A toy sports car needs a rear wing on its tail shell, and children will pick up the 0.9 kg car by one end of it, 9 N at 62 mm from the middle. Measured from the rear-axle centre at ground level, the shell offers one 2.6 x 8 screw from below at x 0, y −57, its head bearing at z 62.1 under about 3 mm of shell and grille, and two pockets at x ±62 to 64, y −57 to −49, with their floor near z 63. A fin 3.4 mm thick stands along the middle of the shell, up to z 90.5, and ends at y −46 at its foot and −45 at its top. The wing must clear it and stay within the car's 155 mm width, below z 105 and no further back than y −90. Production is 100,000 a year.

One screw in the middle can't stop a wide wing from twisting, so the two pockets do that work. Each end plate stands on the shell and drops a 2 mm thick tenon into its pocket, and the screw clamps a central fin.

Blade, fin and end plates are one ABS moulding drawn fore and aft. Every member is thickest in the plane of the screw, y −57, and thins toward both edges, so the parting line crosses the thickest section and no slide is needed behind the blade. The fin's foot swells to about 5.7 mm round the pilot hole, where the screw bites about 5 mm. A core pin from below forms that hole.

The blade is 3.2 mm thick at its thickest and about 2.4 mm at the trailing edge. Lifted by one end it sees 9 × 62 = 560 N mm at the middle. Taking 2.4 mm over the full 25 mm chord, that is 560 / 24 = 23 MPa, about half of what ABS bears.

The model, in CadQuery:

```python
"""Wing. Drawn along y: every member is thickest in the plane of its screw, and thins toward both edges."""

import math
import cadquery as cq

SCREW_PILOT = 2.1


def polar(centre, radius, angle):
    return (centre[0] + radius * math.cos(math.radians(angle)), centre[1] + radius * math.sin(math.radians(angle)))


def heading(a, b):
    return math.degrees(math.atan2(b[1] - a[1], b[0] - a[0]))


def lean(length, draft):
    return abs(length) * math.tan(math.radians(draft))


def rect(u0, u1, v0, v1):
    return [(u0, v0), (u1, v0), (u1, v1), (u0, v1)]


def whole(half):
    """A symmetric outline from its right half."""
    return list(half) + [(-p[0], *p[1:]) for p in reversed(half) if p[0]]


def inset(points, by, closed=True):
    """A polygon moved inward; an open line moved to its right."""
    count = len(points)
    turn = 1 if closed and sum(a[0] * b[1] - b[0] * a[1] for a, b in zip(points, points[1:] + points[:1])) > 0 else -1
    normals = [polar((0, 0), 1, heading(points[i], points[(i + 1) % count]) + 90 * turn) for i in range(count)]
    out = []
    for i, (u, v) in enumerate(points):
        m = normals[i - 1] if closed or i else normals[0]
        n = normals[i] if closed or i < count - 1 else normals[i - 1]
        k = by / (1 + m[0] * n[0] + m[1] * n[1])
        out.append((u + k * (m[0] + n[0]), v + k * (m[1] + n[1])))
    return out


def facets(loops):
    faces = [cq.Face.makeFromWires(cq.Wire.makePolygon([cq.Vector(*p) for p in loop], close=True)) for loop in loops]
    return cq.Workplane(obj=cq.Solid.makeSolid(cq.Shell.makeShell(faces)))


def prism(outline, a, b, draft):
    """An (x, z) outline drawn at y = a and extruded to y = b, leaning in by the draft."""
    low = [(x, a, z) for x, z in outline]
    high = [(x, b, z) for x, z in inset(outline, lean(b - a, draft))]
    return facets([low, high, *([low[i - 1], low[i], high[i], high[i - 1]] for i in range(len(low)))])


def crowned(points, crowns):
    """The closed line through points; each side bulges to its left by its share in crowns."""
    edges = []
    for a, b, crown in zip(points, points[1:] + points[:1], crowns):
        bulge = cq.Vector(a.z - b.z, 0, b.x - a.x) * (2 * crown)
        edges.append(cq.Edge.makeBezier([a, (a + b) * 0.5 + bulge, b]) if crown else cq.Edge.makeLine(a, b))
    return cq.Wire.assembleEdges(edges)


def coachwork(rows, crowns, wall=0.0):
    """A symmetric body lofted along y. Each row is y and its half section (x, z) from the crest down to the hem; the corners run on as creases.
    With wall, the room inside it."""
    wires = []
    for y, half in rows:
        line = inset([(-x, z) for x, z in reversed(half[1:])] + half, wall, closed=False)
        (xa, za), (xb, zb) = line[-2:]
        hem = half[-1][1]
        x = xb + (xb - xa) * (hem - zb) / (zb - za)
        points = [cq.Vector(u, y, v) for u, v in [(-x, hem), *line[1:-1], (x, hem)]]
        wires.append(crowned(points, [*reversed(crowns), *crowns, 0]))
    return cq.Workplane(obj=cq.Solid.makeLoft(wires))


TAIL_ROWS = [  # crest, spine edge, deck ridge, deck edge, valley, valley, haunch, shoulder, hem
    (-88, [(0, 59), (9, 59), (30, 61), (35, 61.5), (40, 62), (47, 63.5), (57, 66), (66, 53), (71, 13)]),
    (-55, [(0, 64), (9, 63.5), (32, 65), (37, 65), (42, 65), (49, 66), (59, 71), (70, 57), (73.5, 13)]),
    (-22, [(0, 73), (9, 72), (36, 73), (40, 71), (43, 68), (50, 68), (62, 75), (74, 62), (76.5, 13)]),
    (12, [(0, 85), (10, 84), (40, 86), (50, 77.5), (52, 69.5), (58.5, 69.5), (66, 74), (75.5, 63), (77.5, 13)]),
    (46, [(0, 91), (11, 90), (43, 91.5), (60, 83.5), (61.5, 68.5), (67.5, 68.5), (72, 69.5), (75.5, 60), (77.5, 13)]),
    (80, [(0, 92), (11, 91.5), (44, 92), (66, 82), (67, 68), (70, 68), (73, 68), (75.5, 60), (77.5, 13)]),
    (114, [(0, 92), (11, 91.5), (44, 92), (66, 82), (67, 68), (70, 68), (73, 68), (75, 60), (77.5, 13)]),
]
TAIL_CROWNS = [0, 0, 0.03, 0, 0, 0.05, 0.12, 0.005]
GRILLE_T = 1.2
WING_PLAN = [(0, -51.5), (29, -55.5), (68, -51), (68, -72), (28, -77), (0, -77)]
WING_Z, WING_T = 82.0, 3.2
END_PLATE_SIDE = [(-50, 86), (-57, 86.6), (-74, 86), (-69, 74), (-57, 62), (-40, 62), (-43, 69)]
END_PLATE_END = [(67, 88), (70.4, 88), (70.2, 76), (61, 63), (57.4, 64.4), (66.8, 77)]
PYLON, PYLON_T = [(-45.4, 90.5), (-82, 88), (-78, 82), (-72, 72), (-66, 60), (-46.4, 60)], 3.8
PYLON_FOOT = [(3, -57, 60), (2.6, -57, 74.5), (0.6, -50, 60), (0.6, -50, 73), (0.6, -65, 60), (0.6, -65, 72)]
WING_SCREW = (0.0, -57.0)
WING_TENON = (62.0, 64.0, -57.0, -49.0, 63.5)  # x, y and foot: it keys each end plate in the haunch
WING_HEEL = [(60, 70.4), (65, 66.6), (65, 64), (60, 64)]  # behind the tenon the end plate's foot runs level


def member(section, draft):
    return prism(section, WING_SCREW[1], -38, draft).union(prism(section, WING_SCREW[1], -84, draft))


def pylon_foot():
    """The faceted swelling around the screw, widest in the screw's plane."""
    mid, mid_top, front, front_top, rear, rear_top = PYLON_FOOT
    flank = [
        [mid, mid_top, front_top],
        [mid, front_top, front],
        [mid, mid_top, rear_top],
        [mid, rear_top, rear],
    ]
    middle = [
        whole([front, mid, rear]),
        whole([front, front_top]),
        whole([rear, rear_top]),
        whole([mid_top, front_top]),
        whole([mid_top, rear_top]),
    ]
    return facets([*flank, *([(-x, y, z) for x, y, z in loop] for loop in flank), *middle])


blade = member(rect(-72, 72, WING_Z - WING_T / 2, WING_Z + WING_T / 2), 1.2).intersect(
    cq.Workplane("XY", origin=(0, 0, 75)).polyline(whole(WING_PLAN)).close().extrude(15)
)
end_plates = (
    member(END_PLATE_END, 0.8)
    .intersect(cq.Workplane("YZ", origin=(50, 0, 0)).polyline(END_PLATE_SIDE).close().extrude(25))
    .mirror("YZ", union=True)
)
pylon = member(rect(-PYLON_T / 2, PYLON_T / 2, 55, 95), 0.8).intersect(
    cq.Workplane("YZ").polyline(PYLON).close().extrude(3, both=True)
)
wing = blade.union(end_plates).union(pylon).union(pylon_foot())

grille = coachwork(TAIL_ROWS, TAIL_CROWNS, -GRILLE_T - 0.02).intersect(
    cq.Workplane("XY").box(18, 35, 30).translate((0, -57.5, 65))
)
pilot = cq.Workplane(
    obj=cq.Solid.makeCone(
        SCREW_PILOT / 2, SCREW_PILOT / 2 - lean(9.5, 0.6), 9.5, cq.Vector(*WING_SCREW, 62), cq.Vector(0, 0, 1)
    )
)
heel = prism(WING_HEEL, WING_SCREW[1], -70, -0.6)
wing = (
    wing.cut(coachwork(TAIL_ROWS, TAIL_CROWNS, -0.05))
    .cut(grille)
    .cut(pilot)
    .cut(heel)
    .cut(heel.mirror("YZ"))
)

x0, x1, y0, y1, foot = WING_TENON
tenon = prism(rect(x0, x1, foot, 70.3), y0, y1, 0.6)
wing = wing.union(tenon).union(tenon.mirror("YZ"))

result = wing
```
